Before each dive the crew draws a vacuum in the hull through a small port. Design the cover that closes the port and holds its plug. Heights are from the hull's axis.

The hull is a cylinder of 90 mm radius, and nothing may stand out of it. The port has a flat seat at 83 in a 41 mm pocket, a 25 mm bore through it for sealing, and six M3 threads on a 31 mm circle, the first 30° from the hull's lengthwise line. Inside, keep above 70.

The plug is a DIN 908 M10 × 1. Its head is 14 mm across and 3 mm high, on an 8 mm shank. It seals on a bonded washer, 16 mm across and 1.5 mm thick.

Outside is sea water at up to 6 bar. Twenty covers a year.

The cover has to seal twice, in the hull and under the plug, and still finish flush. It is turned from 6061-T6 bar and hard-anodised.

A 24.86 mm pilot enters the port's bore and has a groove for a 1.5 mm O-ring close under the flange. Six bar on 25 mm presses the cover in with 0.6 × 491 = 295 N, so the flange bears the depth and the screws only hold the cover on deck.

The plug's washer sits at 85, in a 17 mm recess. Washer and head add 4.5 mm and end at 89.5, just under the skin. The M10 thread runs down to 75, which gives the shank 6.5 mm of engagement.

The 40.5 mm flange leaves 0.25 mm a side in its pocket. Its top is milled to the hull's 90 mm radius. The six M3 heads are sunk in 6.5 mm counterbores, with 3 mm of flange under them. They must be ISO 7380 button heads, 1.65 mm high, which end at 87.65: at the two screws farthest round the hull the skin is down to 88.65 over the screw's middle, and a 3 mm cap head would stand out.

The part in build123d (millimetres):

```python
"""Port cover."""

import math
from build123d import *

def polar(r, angle):
    return r * math.cos(math.radians(angle)), r * math.sin(math.radians(angle))


CLEARANCE = {2: 2.4, 2.5: 2.9, 3: 3.4, 4: 4.5, 5: 5.5}
ANODISE_UM = 40  # hard anodising, which covers every land, groove and bore that seals; half of it grows outward
COAT = ANODISE_UM / 2000
PILOT_PLAY = 0.06  # of a sealed spigot in its bore, both anodised
PILOT = PILOT_PLAY + 4 * COAT  # off the diameter of a sealed spigot, as turned
EDGE = 0.3  # broken edge
LEAD_IN = 0.5
GLAND = {3: (2.55, 4), 2: (1.65, 2.65), 1.8: (1.5, 2.4), 1.5: (1.2, 2)}  # O-ring cord: depth and width of its groove, as turned; anodised, they squeeze 16 to 23%
HULL_R = 90
FLANGE_D = 40.5
FLANGE_PCD = 31
FLANGE_ANGLES = [30 + 60 * k for k in range(6)]
FLANGE_COUNTERBORE_D = 6.5
SEAT_BORE_D = 25
FLANGE_GRIP = 3
PILOT_CORD = 1.5
PILOT_GROOVE = 3.8
PORT_D = 60
PORT_SEAT = 83
COVER_END = 75
PLUG_SEAT = 85
PLUG_RECESS_D = 17
SEAT_PILOT_R = (SEAT_BORE_D - PILOT) / 2
COVER_OUTSIDE = [(SEAT_PILOT_R - 0.6, COVER_END), (SEAT_PILOT_R, COVER_END + 1.5), (SEAT_PILOT_R, PORT_SEAT), (FLANGE_D / 2 - LEAD_IN, PORT_SEAT), (FLANGE_D / 2, PORT_SEAT + LEAD_IN), (FLANGE_D / 2, HULL_R + EDGE)]
COVER_INSIDE = [(5, COVER_END), (5, PLUG_SEAT), (PLUG_RECESS_D / 2, PLUG_SEAT), (PLUG_RECESS_D / 2, HULL_R + EDGE)]  # M10 x 1


def section(outside, inside=(), plane=Plane.XZ):
    """A closed outline: along the outside, and back along the inside."""
    points = [*outside, *reversed(inside)]
    with BuildSketch(plane) as sketch:
        with BuildLine():
            for a, b in zip(points, points[1:] + points[:1]):
                if len(b) == 3:
                    RadiusArc(a[:2], b[:2], -b[2])
                else:
                    Line(a[:2], b)
        make_face()
    return sketch.sketch


def axial(r, z, angles, way=1):
    """Places on a bolt circle, facing along z or against it."""
    return [Location((*polar(r, a), z), (0 if way > 0 else 180, 0, 0)) for a in angles]


def groove(r0, r1, z, width):
    revolve(section([(r0, z), (r1, z), (r1, z + width), (r0, z + width)]), Axis.Z, mode=Mode.SUBTRACT)


def ring_grooves(bore_r, cord, stations):
    """O-ring grooves in a spigot, for the bore that it seals in."""
    for z in stations:
        groove(bore_r - GLAND[cord][0], bore_r + 0.01, z, GLAND[cord][1])


def cut_at(places, outline):
    """A turned hole at each place."""
    with BuildPart(mode=Mode.PRIVATE) as tool:
        revolve(section(outline), Axis.Z)
    with Locations(*places):
        add(tool.part, mode=Mode.SUBTRACT)


def bored(places, d, depth, above=0.1):
    cut_at(places, [(0, above), (d / 2, above), (d / 2, -depth), (0, -depth)])


def flange_screws(seat):
    return axial(FLANGE_PCD / 2, seat + FLANGE_GRIP, FLANGE_ANGLES)


def flange_holes(seat):
    bored(flange_screws(seat), FLANGE_COUNTERBORE_D, 0, above=HULL_R - seat)
    bored(flange_screws(seat), CLEARANCE[3], FLANGE_GRIP)


with BuildPart() as cover:
    revolve(section(COVER_OUTSIDE, COVER_INSIDE), Axis.Z)
    Cylinder(HULL_R, PORT_D, rotation=(0, 90, 0), mode=Mode.INTERSECT)  # flush with the hull, whose axis is x
    ring_grooves(SEAT_BORE_D / 2, PILOT_CORD, [PORT_SEAT - PILOT_GROOVE])
    flange_holes(PORT_SEAT)

result = cover.part
```
